- Holds the electronics of a robot mower above its drive motors and takes their heat.
- Datum: midway between the two front supports; x toward the rear, y to the side.
- Supports with M4 threads at x = 0 and 278, y = ±100.
- Two circuit boards centred at x = 166, y = ±66. Each stands on four posts, 148 x 88 apart, and presses a 100 x 50 heat pad on the tray. A sealed lid of 202 x 126 covers each, with four M4 screws 188 x 100 apart. No water may get in from below.
- A contactor and a fuse holder at x = 36, y = ±70, each with two M4 screws 54 apart along y.
- A bundle of motor leads passes at x = 39, y = 0, through a grommet for a 30 mm hole.
- Chassis walls at y = ±137; a battery bay begins at x = 315.
- 4,000 a year.

Heat decides the material. The boards give theirs off through pads, so the tray is the heat sink, and aluminium conducts it more than twice as well as steel. A 3 mm sheet of 302 x 266 mm weighs 0.65 kg, where steel would weigh 1.9 kg. 5052 resists corrosion, so I leave it bare.

It stays flat, because the lids' gaskets need an even seat and the supports carry it at both ends. The two lids fill 258 mm of the width, and the sheet ends 4 mm short of each wall so that it drops in easily.

The laser cuts the outline, the four 4.5 mm support holes and the 30 mm hole for the leads. Eight 4.2 mm holes take blind standoffs, which keep water out from below. Twelve 5.4 mm holes take self-clinching M4 nuts, since 3 mm of soft sheet is too thin for a good M4 thread.

The part in CadQuery (millimetres):

```python
"""Tray. The point midway between the front supports lies at x = -44, y = 0 here, and the underside at z = 205."""

import cadquery as cq


def pairs(points):
    """Each (x, y, ...) on the right side, then each on the left."""
    return [(p[0], side * p[1], *p[2:]) for side in (1, -1) for p in points]


CLEAR = {3: 3.4, 4: 4.5, 5: 5.5, 6: 6.6, 8: 9, 10: 11}  # ISO 273 clearance holes
SHEET = 3
CLINCH = {4: (5.4, 7.9, 2), 5: (6.4, 8.7, 2), 6: (8.7, 11, 4)}  # self-clinching nuts: hole, body, height; they take the screws where a sheet is thinner than the thread
CHASSIS_Y = 140
TRAY_Z = 205
INSIDE_Y = CHASSIS_Y - SHEET
TRAY_X = (-56, 246)
TRAY_SCREWS = pairs([(-44, 100), (234, 100)])
TRAY_HOLE = (-5, 0)
BOARD_SCREWS = pairs([(-74, 44), (74, 44)])
LID_SCREWS = pairs([(-94, 50), (94, 50)])
GROMMET_D = 30
CONTACTOR = (-8, -70)
FUSE = (-8, 70)
FRAME_Z = 158
FRAME_TOP = FRAME_Z + SHEET
BOARD_PLACES = [(122, -66, TRAY_Z + SHEET), (-528, 0, FRAME_TOP), (122, 66, TRAY_Z + SHEET)]  # core drive, deck drive, main


def on_boards(places, points):
    return [(x + u, y + v) for x, y, _ in places for u, v in points]


CORE_BOARDS = BOARD_PLACES[::2]
SWITCHGEAR_SCREWS = [(x, y + v) for x, y in (CONTACTOR, FUSE) for v in (-27, 27)]
STANDOFF_HOLE, TRAY_NUTS = 4.2, on_boards(CORE_BOARDS, LID_SCREWS) + SWITCHGEAR_SCREWS

# Carries the core's boards and switchgear over the gear motors
tray = (
    cq.Workplane("XY", origin=(0, 0, TRAY_Z))
    .moveTo(sum(TRAY_X) / 2, 0)
    .rect(TRAY_X[1] - TRAY_X[0], 2 * (INSIDE_Y - 4))
    .extrude(SHEET)
    .edges("|Z")
    .fillet(8)
)
for points, d in ((TRAY_SCREWS, CLEAR[4]), ([TRAY_HOLE], GROMMET_D), (on_boards(CORE_BOARDS, BOARD_SCREWS), STANDOFF_HOLE), (TRAY_NUTS, CLINCH[4][0])):
    tray = tray.faces(">Z").workplane(origin=(0, 0, 0)).pushPoints(points).hole(d)

result = tray
```
